Could you draw the low panel across the front of our machine's base? It carries the mains switch and two pendant sockets.

Measure x from the machine's middle and z from the bench. Two side plates hold it, with M4 threads at x ±423.65, z 36 and 60; their inner faces are at x ±417.3. It closes the front from z 25 up to at least z 54, where a sloping fascia begins to lap over its outside. Behind it there is 25 mm of room at the top.

All fittings sit at z 41. The switch, at x 335, snaps into a 28.7 x 22 opening in 1.5 mm sheet. The sockets, at x ±270, need 19.6 x 11.4 openings with M3 screws 12.5 mm either side. An M4 earth screw goes at x 146. Plugs are pulled with about 40 N. It is in view and gets touched; 200 a year.

The switch's snap fixing sets the sheet at 1.52 mm. I use DC01 steel, cut by laser and folded once, then powder coated, with the earth screw's contact left bare.

The panel is 860 mm wide but held only at its ends. As a flat strip 45 mm high it would bow by some 65 mm at x 270 when a plug there is pulled with 40 N. A flange turned 20 mm back along the top raises the second moment from about 13 to 2,800 mm⁴. Some 1,900 of that counts, as such an angle also bends up or down when pulled forward, and the bow falls to about 0.45 mm. The plug pulls 28 mm below the flange, so it also twists the panel by about 1.4°, which adds 0.7 mm. The socket thus gives by about 1.1 mm, which is still firm enough for pulling a plug.

The flange is at z 70, hidden behind the fascia. It stops at x ±415.3, 2 mm inside the side plates, so that the panel's ends lie flat on them. There the sheet ends at z 65.4, clear of the bend.

The openings and 4.5 and 3.4 mm screw holes are cut with the outline.

The part in build123d (millimetres):

```python
"""Front panel."""

from build123d import *

PANEL = 1.52
WALL = 12.7
CLEARANCE = {3: 3.4, 4: 4.5, 5: 5.5, 6: 6.6, 8: 9}
COUNTERBORE = {3: 6.5, 4: 7.5, 5: 9.5, 8: 14}
SINK_D = 9  # ISO 10642 M4
X, Y, Z = Vector(1, 0, 0), Vector(0, 1, 0), Vector(0, 0, 1)
CUT = Mode.SUBTRACT
BASE_X = 430
FOOT_H = 25
INNER_X, SIDE_X = BASE_X - WALL, BASE_X - WALL / 2
PANEL_SCREW_Z = (36, 60)
DSUB_X = 270
ROCKER_X = 335
FRONT_EARTH_X = 146
SOCKET_Z = 41
ROCKER_CUT = (28.7, 22)
DSUB_CUT = (19.6, 11.4)
DSUB_SCREW = 12.5
PANEL_TOP = PANEL_SCREW_Z[1] + 10


def either(half):
    return -half, half


def facing(point, way):
    """A place at a point, with its z along a way."""
    way = Vector(way)
    return Plane(point, x_dir=Y if abs(way.X) > 0.9 else X, z_dir=way).location


def across(axis, at):
    """The sketch plane square to an axis: (y, z) for X, (x, z) for Y, (x, y) for Z."""
    return {"X": Plane.YZ.offset(at), "Y": Plane.XZ.offset(-at), "Z": Plane.XY.offset(at)}[axis]


def outline(corners):
    """A face through corners (u, v) or (u, v, radius)."""
    if sum(a[0] * b[1] - b[0] * a[1] for a, b in zip(corners, [*corners[1:], corners[0]])) < 0:
        corners = corners[::-1]
    with BuildSketch() as face:
        Polygon(*[p[:2] for p in corners], align=None)
        for radius in sorted({p[2] for p in corners if len(p) > 2 and p[2]}):
            fillet([face.vertices().sort_by_distance((*p[:2], 0))[0] for p in corners if p[2:] == (radius,)], radius)
    return face.sketch


def prism(axis, corners, span, mode=Mode.ADD):
    """Sketches an outline and extrudes it along an axis."""
    extrude(across(axis, span[0]) * outline(corners), amount=span[1] - span[0], dir={"X": X, "Y": Y, "Z": Z}[axis], mode=mode)


def block(x, y, z, mode=Mode.ADD):
    with Locations((sum(x) / 2, sum(y) / 2, sum(z) / 2)):
        Box(abs(x[1] - x[0]), abs(y[1] - y[0]), abs(z[1] - z[0]), mode=mode)


def bosses(points, way, d, length, mode=Mode.ADD):
    with Locations(*[facing(p, way) for p in points]):
        Cylinder(d / 2, length, align=(Align.CENTER, Align.CENTER, Align.MIN), mode=mode)


def holes(points, way, d, depth):
    bosses(points, way, d, depth, CUT)


def lead_in(points, way, d, size=0.5):
    with Locations(*[facing(p, way) for p in points]):
        Cone(d / 2 + size, d / 2, size, align=(Align.CENTER, Align.CENTER, Align.MIN), mode=CUT)


def clearance(points, way, m, depth, counterbore=0, countersunk=False):
    holes(points, way, CLEARANCE[m], depth)
    if counterbore:
        holes(points, way, COUNTERBORE[m], counterbore)
    if countersunk:
        lead_in(points, way, CLEARANCE[m], (SINK_D - CLEARANCE[m]) / 2)


def folded(line, t):
    """The section of a sheet that lies left of a line, bent to an inner radius of one thickness."""
    ways = [(Vector(b) - Vector(a)).normalized() for a, b in zip(line, line[1:])]
    near, far = [], []
    for point, a, b in zip(line, [ways[0], *ways], [*ways, ways[-1]]):
        turn = a.cross(b).Z
        other = Vector(point) + Z.cross(a + b) * (t / (1 + a.dot(b)))
        radii = (0, 0) if abs(turn) < 1e-6 else (2 * t, t) if turn > 0 else (t, 2 * t)
        near.append((*point, radii[0]))
        far.append((other.X, other.Y, radii[1]))
    return near + far[::-1]


with BuildPart() as panel:
    prism("X", folded([(20, PANEL_TOP), (0, PANEL_TOP), (0, FOOT_H)], PANEL), either(INNER_X - 2))  # stiffening flange
    block(either(BASE_X), (0, PANEL), (FOOT_H, PANEL_TOP - 3 * PANEL))
    for x, (wide, high) in ((ROCKER_X, ROCKER_CUT), (-DSUB_X, DSUB_CUT), (DSUB_X, DSUB_CUT)):  # D-sub shell size E
        block((x - wide / 2, x + wide / 2), (0, PANEL), (SOCKET_Z - high / 2, SOCKET_Z + high / 2), CUT)
    clearance([(x + dx, 0, SOCKET_Z) for x in either(DSUB_X) for dx in either(DSUB_SCREW)], Y, 3, PANEL)
    clearance([(FRONT_EARTH_X, 0, SOCKET_Z)], Y, 4, PANEL)
    clearance([(x, 0, z) for x in either(SIDE_X) for z in PANEL_SCREW_Z], Y, 4, PANEL)

result = panel.part
```
